Two fire hoses feed each side of a robot through a small water box. This part is the box's rear wall and both flanks; a top, a floor and a front plate, each 8 mm stainless, close it.
- Datum: axis of the 80 mm riser on top, and the underside of the top plate.
- Hose stubs, 80 mm outside and 64 mm bore, point rearward at 84 and 228 mm down. A relief valve with a G 1 thread sits between them at 156 mm.
- Flow 46 L/s; pressure up to 16 bar.
- A cover in front leaves room only behind a line from 58 mm ahead of the axis at the datum's height to 81 mm ahead at 93 mm down, and from there to 8 mm ahead at 288 mm down.
- Sideways there is room for 110 mm.
- Standing water, frost, no access for repainting inside.
- 80 a year.

Water stands inside where no paint can be renewed, so the material is stainless 304. A channel folded from one plate gives the rear wall and both flanks with two bends, and keeps welds out of those corners.

It is 100 mm wide and 100 mm deep, which leaves 84 × 84 mm inside; 46 L/s flows there at 6.5 m/s. Flat walls dislike pressure. For an 84 mm strip held at both edges, 1.6 × 84² / (2 × 8²) = 88 MPa in 8 mm plate. In 6 mm the strip would grow to 88 mm and the stress to 172 MPa, too near the yield of 304.

The flanks are cut back at a slant below, from 110 mm down, since a square corner would run into the cover.

The bends have a 15 mm inner radius, so the flat between them is only 54 mm wide. The 64 mm inlets reach into the bends, and would distort if cut first. They are drilled after folding, together with the relief valve's port. The slant is cut then too: it leaves the flanks only 34 mm deep at the foot, and 8 mm plate needs about 50 mm to reach across the die.

The model, in CadQuery:

```python
"""Manifold body.

x points forward and z up. The riser's axis stands at x = -175, y = 0; the underside of the top plate lies at z = 560."""

import cadquery as cq

G_INCH = 33.25
PIPE_BORE = 64
RISER_Z = (560, 1170)
MANIFOLD_FOOT = 34
INLET_Z = (332, 476)
MANIFOLD_X = (-225, -125)
MANIFOLD_W = 100
MANIFOLD_T = 8
MANIFOLD_Z = (285, 450)
MANIFOLD_BEND = 15


def drill(body, d, reach, *heights):
    """Holes in the rear wall, reaching that far both ways from its skin."""
    tools = (
        cq.Workplane("YZ", origin=(MANIFOLD_X[0], 0, 0))
        .pushPoints([(0, z) for z in heights])
        .circle(d / 2)
        .extrude(reach, both=True)
    )
    return body.cut(tools)


def manifold_channel():
    (rear, front), (low, knee), half = MANIFOLD_X, MANIFOLD_Z, MANIFOLD_W / 2
    inner = half - MANIFOLD_T
    bend_x = rear + MANIFOLD_BEND + MANIFOLD_T
    bend_y = half - MANIFOLD_BEND - MANIFOLD_T
    channel = (
        cq.Workplane("XY", origin=(0, 0, low))
        .moveTo(front, -half)
        .lineTo(bend_x, -half)
        .tangentArcPoint((rear, -bend_y), relative=False)
        .lineTo(rear, bend_y)
        .tangentArcPoint((bend_x, half), relative=False)
        .lineTo(front, half)
        .lineTo(front, inner)
        .lineTo(bend_x, inner)
        .tangentArcPoint((rear + MANIFOLD_T, bend_y), relative=False)
        .lineTo(rear + MANIFOLD_T, -bend_y)
        .tangentArcPoint((bend_x, -inner), relative=False)
        .lineTo(front, -inner)
        .close()
        .extrude(RISER_Z[0] - low)
    )
    slope = (
        cq.Workplane("XZ")
        .polyline([(rear + MANIFOLD_FOOT, low), (front, low), (front, knee)])
        .close()
        .extrude(MANIFOLD_W, both=True)
    )
    return channel.cut(slope)


body = manifold_channel()
body = drill(body, PIPE_BORE, MANIFOLD_T + 2, *INLET_Z)
body = drill(body, G_INCH, MANIFOLD_T + 1, sum(INLET_Z) / 2)

result = body
```
